Intermediate shaft of a three-stage spur drive. Heights are from the rear gear plate's inner face.

- Turns at 800 rpm, both ways, with up to 0.44 N m, reckoned without losses.
- Bearings: two bronze bushes, 4 mm bore. Their flanges face each other at 1 and 16; their outer ends lie at -2 and 19.
- Driven by a sintered 48-tooth wheel, 4 mm wide, from 3.3 to 7.3, with a plain 5.5 mm H6 bore. All torque comes through this bore.
- Drives a 54-tooth wheel, module 0.6, profile shift -0.4, from 11.2 to 15.3, at 19.8 mm centre distance. Ratio 4.5.
- Greased for life. 10,000 a year.

A ratio of 4.5 on 54 teeth means 12 teeth, with a shift of +0.4 to match the wheel and keep the centre distance standard. Teeth and journals are one piece, so no joint between them carries the torque. It is turned and hobbed from 16MnCr5, then case-hardened and ground.

The teeth carry 0.44 / 0.0036 = 122 N. The root sees 122 / (4.1 x 0.6 x 0.245) = 202 MPa, which asks for hardened steel. They run from 7.3 to 15.3, and their lower ends are the stop for the driven wheel.

That wheel's seat is ground to 5.515 to 5.523 mm, 0.007 to 0.023 mm tight. I estimate that the loosest fit carries 0.9 N m, twice the load; this is to be tested.

The journals are 3.95 mm, so they still run free after pressing has closed the bushes a little. Shoulders at 1.2 and 15.8 leave 0.4 mm of end float.

The part in build123d (millimetres):

```python
"""Second pinion."""

from functools import cache
from math import acos, cos, degrees, pi, radians, sin, tan
from build123d import *

def polar(radius, angle, centre=(0, 0)):
    return (centre[0] + radius * cos(radians(angle)), centre[1] + radius * sin(radians(angle)))


def slope(angle):
    return tan(radians(angle))


STAGE_2 = (12, 54, 0.6, 0.4)
PRESSURE_ANGLE = 20
PINION_THINNED = 0.03
JOURNAL_D = 4
PRESS = 0.02
RUNNING_PLAY = 0.05
FLANGE_BUSH_T = 1
PLATE_GAP = 17
END_FLOAT, JOURNAL_L, NECK_H = 0.4, 3.3, 0.5
CLUSTER = (FLANGE_BUSH_T + END_FLOAT / 2, PLATE_GAP - FLANGE_BUSH_T - END_FLOAT / 2)  # the shaft's lower and upper thrust faces
FIRST_WHEEL = (3.3, 7.3)
SECOND_WHEEL = (11.2, CLUSTER[1] - NECK_H)
FIRST_HUB_D = 5.5
BORE_LEAD_IN = 0.3


def turned(*points):
    """A half section (radius, z) to revolve about z."""
    with BuildSketch(Plane.XZ) as s:
        Polygon(*points, align=None)
    return s.sketch


@cache
def teeth(count, module, shift, thinned):
    """Outline of an involute spur gear with a tooth on +x."""
    pitch = module * count / 2
    base, tip, root = pitch * cos(radians(PRESSURE_ANGLE)), pitch + module * (1 + shift), pitch - module * (1.25 - shift)

    def involute(r):
        a = acos(min(base / r, 1))
        return tan(a) - a

    def half(r):
        return degrees((pi / 2 + 2 * shift * slope(PRESSURE_ANGLE)) / count - thinned / 2 / pitch + involute(pitch) - involute(r))

    foot = root + module / 4
    start = max(foot, base)
    radii = [start + (tip - start) * (k / 4) ** 1.5 for k in range(5)]
    with BuildSketch() as s:
        with BuildLine():
            for k in range(count):
                a, step = 360 * k / count, 360 / count
                for side in (1, -1):
                    Spline(*[polar(r, a + side * half(r)) for r in radii])
                    if start > foot:
                        Line(polar(foot, a + side * half(foot)), polar(start, a + side * half(start)))
                ThreePointArc(polar(tip, a - half(tip)), polar(tip, a), polar(tip, a + half(tip)))
                ThreePointArc(polar(foot, a + half(foot)), polar(root, a + step / 2), polar(foot, a + step - half(foot)))
        make_face()
    return s.sketch


def pinion_of(stage):
    return teeth(stage[0], stage[2], stage[3], PINION_THINNED)


def journal(end, stock):
    """(radius, z) from the lower (0) or upper (1) journal's tip to its shoulder."""
    r, z, out = (JOURNAL_D - RUNNING_PLAY) / 2, CLUSTER[end], (-1, 1)[end]
    return [(r - BORE_LEAD_IN, z + out * JOURNAL_L), (r + stock, z + out * (JOURNAL_L - BORE_LEAD_IN - stock)), (r + stock, z)]


def second_pinion_halves(stock=0):
    """(radius, z) from each end to the teeth. The lower half is the first wheel's seat; stock is left for grinding."""
    hub, neck, z = (FIRST_HUB_D + PRESS) / 2, FIRST_HUB_D / 2, CLUSTER[0]
    return ([*journal(0, stock), (hub - BORE_LEAD_IN, z), (hub + stock, z + BORE_LEAD_IN + stock), (hub + stock, FIRST_WHEEL[1])],
            [*journal(1, stock), (neck, CLUSTER[1]), (neck, SECOND_WHEEL[1])])


lower, upper = second_pinion_halves()
with BuildPart() as p:
    revolve(turned((0, lower[0][1]), *lower, *upper[::-1], (0, upper[0][1])))
    extrude(Pos(0, 0, FIRST_WHEEL[1]) * pinion_of(STAGE_2), amount=SECOND_WHEEL[1] - FIRST_WHEEL[1])

result = p.part
```
